This is the hollow link between a robot's elbow and its wrist. The whole link rolls about its own axis. Positions are measured from its rear mounting face.

- Rear: a flange 198 mm across with a 168 mm pilot and twelve M6 threads on a 182 mm circle, the first at 15° from x.
- Zero: a 5 mm gauge pin goes through the link's rear flange at x 0, y 91, and on into the elbow, to set the zero of the roll.
- Front, at 326 mm: the wrist has a 72 mm pilot, holes for M8 screws at x 0 and ±22, y ±45, and a 5 mm pin at x 36, y 42.
- Inside: a rotating tube, 33 mm across, passes along the axis. Its bearing, 42 mm outside and 7 mm wide, sits from 306 to 313 mm. From 315 mm forward a gear's hub, 42 mm across, turns with the tube.
- Load: up to 4.7 kN m of bending at the rear in a crash. Every kilogram also loads the joints behind.
- Coolant mist and chips.
- Make 150 a year. No more than 200 mm across anywhere.

Bending is greatest at the rear and mass counts most at the front, so the link is a tapering box. It goes from 154 x 122 mm to 140 x 106 mm with 7 mm walls. Just in front of the flange the section modulus is about 117,000 mm³ in the weaker direction, so 4.7 kN m gives 40 MPa.

A356, sand cast round a core and treated to T6, gives this hollow shape without joints. A pattern suits 150 a year. The taper of 7 and 8 mm a side over 313 mm is also the draft. The core comes out at the open rear.

The front ends in a 31 mm bulkhead, thick enough for the M8 threads and the bearing's seat. The rear flange is 13 mm thick, milled back to 11 mm under the screw heads. Both ends, with their pilot bores, are machined.

The model, in build123d:

```python
"""Forearm. Its z runs toward the wrist from the elbow's origin: the rear mounting face is at z = 219, and the front at 545."""

import math
from collections import namedtuple
from functools import cache
from build123d import *

FOREARM = 700
PRESS = 0.01
EDGE = 0.5
PITCH = {3: 0.5, 4: 0.7, 5: 0.8, 6: 1, 8: 1.25, 10: 1.5, 12: 1.75, 16: 2, 20: 1.5, 32: 1.5}
CLEARANCE = {3: 3.4, 4: 4.5, 5: 5.5, 6: 6.6, 8: 9, 10: 11, 12: 13.5, 16: 17.5}
COUNTERBORE = {4: 8, 5: 10, 6: 11, 8: 15, 10: 18, 12: 20, 16: 26}


class Bearing(namedtuple("Bearing", "name bore outer wide")):
    journal = property(lambda self: self.bore + PRESS)
    seat = property(lambda self: self.outer - PRESS)


TUBE_BEARING = Bearing("61806", 30, 42, 7)
ZERO_D = 5


def polar(radius, angle):
    return radius * math.cos(math.radians(angle)), radius * math.sin(math.radians(angle))


def bolt_circle(diameter, count, start=0):
    return [polar(diameter / 2, start + 360 * k / count) for k in range(count)]


PILOT_L = 3
CAST_R = 4
A4_ZERO = polar(91, 90)
ROLL_D = 198
ROLL_FACE = 219
ROLL_PILOT = 168
ROLL_SCREWS = bolt_circle(182, 12, 15)
FOREARM_FLANGE_T, FOREARM_SKIM, FOREARM_SKIM_D, FOREARM_END, FOREARM_WALL, FOREARM_BULKHEAD = 13, 2, 171, 545, 7, 514
FOREARM_ROOT, FOREARM_TIP = (154, 122, 36), (140, 106, 28)  # width, height, corner
TUBE_SHOULDER_D = 38
FORK_PILOT = 72
BELT_SPAN = 110
FORK_SCREWS = [(x, y) for x in (-22, 0, 22) for y in (-45, 45)]
FORK_DOWEL = (36, 42)
APEX = FOREARM - BELT_SPAN
DRIVER_HUB_D = 42
DRIVER_END = 58
FLIP = Rot(180, 0, 0)


def spread(place, points, turned=Location()):
    return [place * Pos(x, y) * turned for x, y in points]


DOWN = (Align.CENTER, Align.CENTER, Align.MAX)


def half_section(*points, edge=EDGE):
    """The half section of a turned piece through (diameter, z) corners; outer corners are chamfered."""
    at = [Vector(d / 2, 0, z) for d, z in points]
    sense = sum(a.cross(b).Y for a, b in zip(at, at[1:] + at[:1]))
    outline = []
    for before, here, after in zip(at[-1:] + at, at, at[1:] + at[:1]):
        a, b = before - here, after - here
        if edge and here.X > 0 and abs(a.dot(b)) < 1e-6 and b.cross(a).Y * sense > 0 and min(a.length, b.length) > 2.1 * edge:
            outline += [here + a.normalized() * edge, here + b.normalized() * edge]
        else:
            outline.append(here)
    return Face(Wire.make_polygon(outline))


def turned(*points, edge=EDGE, mode=Mode.ADD):
    revolve(half_section(*points, edge=edge), Axis.Z, mode=mode)


def drill(place, points, diameter, depth):
    with Locations(*spread(place, points)):
        Cylinder(diameter / 2, depth, align=DOWN, mode=Mode.SUBTRACT)


def seat(place, diameter, depth, points=((0, 0),)):
    """A bore with a lead-in."""
    drill(place, points, diameter, depth)
    with Locations(*spread(place, points)):
        Cone(diameter / 2, diameter / 2 + EDGE, EDGE, align=DOWN, mode=Mode.SUBTRACT)


def tap(place, points, size, depth, blind=True):
    drill(place, points, size, depth)
    if blind:
        drill(place, points, size - PITCH[size], depth + 2 * PITCH[size])


def screw_holes(place, points, size, depth, sunk=0):
    drill(place, points, CLEARANCE[size], depth)
    if sunk:
        drill(place, points, COUNTERBORE[size], sunk)


def level(z):
    return Pos(0, 0, z)


def forearm_section(z, inset=0):
    part = (z - ROLL_FACE - FOREARM_FLANGE_T) / (FOREARM_END - ROLL_FACE - FOREARM_FLANGE_T)
    wide, high, corner = [a + (b - a) * part for a, b in zip(FOREARM_ROOT, FOREARM_TIP)]
    with BuildSketch(Plane.XY.offset(z)) as section:
        RectangleRounded(wide - 2 * inset, high - 2 * inset, corner - inset)
    return section.sketch


@cache
def forearm_casting(stock=0):
    """The forearm's outside. It is cast upright and parts behind its flange."""
    root = ROLL_FACE + FOREARM_FLANGE_T
    with BuildPart() as casting:
        turned((0, ROLL_FACE - stock), (ROLL_D + stock / 8, ROLL_FACE - stock), (ROLL_D - 0.5, root), (0, root), edge=0)
        loft([forearm_section(root), forearm_section(FOREARM_END + stock)], ruled=True)
        fillet([e for e in edges().filter_by_position(Axis.Z, root - 0.1, root + 0.1) if e.length < 300], 2)
    return casting.part


@cache
def forearm_room(beyond=1):
    with BuildPart() as room:
        loft([forearm_section(ROLL_FACE - beyond, FOREARM_WALL), forearm_section(FOREARM_BULKHEAD, FOREARM_WALL)], ruled=True)
        fillet(faces().sort_by(Axis.Z)[-1].edges(), 2 * CAST_R)
    return room.part


TUBE_BEARING_Z = APEX - DRIVER_END - TUBE_BEARING.wide

front, root = level(FOREARM_END), ROLL_FACE + FOREARM_FLANGE_T
with BuildPart() as arm:
    add(forearm_casting())
    add(forearm_room(), mode=Mode.SUBTRACT)
    seat(level(ROLL_FACE) * FLIP, ROLL_PILOT, PILOT_L + 0.5)
    screw_holes(level(ROLL_FACE) * FLIP, ROLL_SCREWS, 6, FOREARM_FLANGE_T + 1)
    turned((FOREARM_SKIM_D, root - FOREARM_SKIM), (ROLL_D + 2, root - FOREARM_SKIM), (ROLL_D + 2, root + 2), (FOREARM_SKIM_D, root + 2), edge=0, mode=Mode.SUBTRACT)  # a cut face for the screws' heads
    seat(front, FORK_PILOT, PILOT_L + 0.5)
    drill(front, [(0, 0)], DRIVER_HUB_D + 4, FOREARM_END - TUBE_BEARING_Z - TUBE_BEARING.wide)
    seat(level(TUBE_BEARING_Z + TUBE_BEARING.wide), TUBE_BEARING.outer, TUBE_BEARING.wide)
    drill(front, [(0, 0)], TUBE_SHOULDER_D + 1, FOREARM_END - FOREARM_BULKHEAD)
    tap(front, FORK_SCREWS, 8, 22)
    drill(front, [FORK_DOWEL], 5, 9)
    drill(level(ROLL_FACE + FOREARM_FLANGE_T), [A4_ZERO], ZERO_D, FOREARM_FLANGE_T)

result = arm.part
```
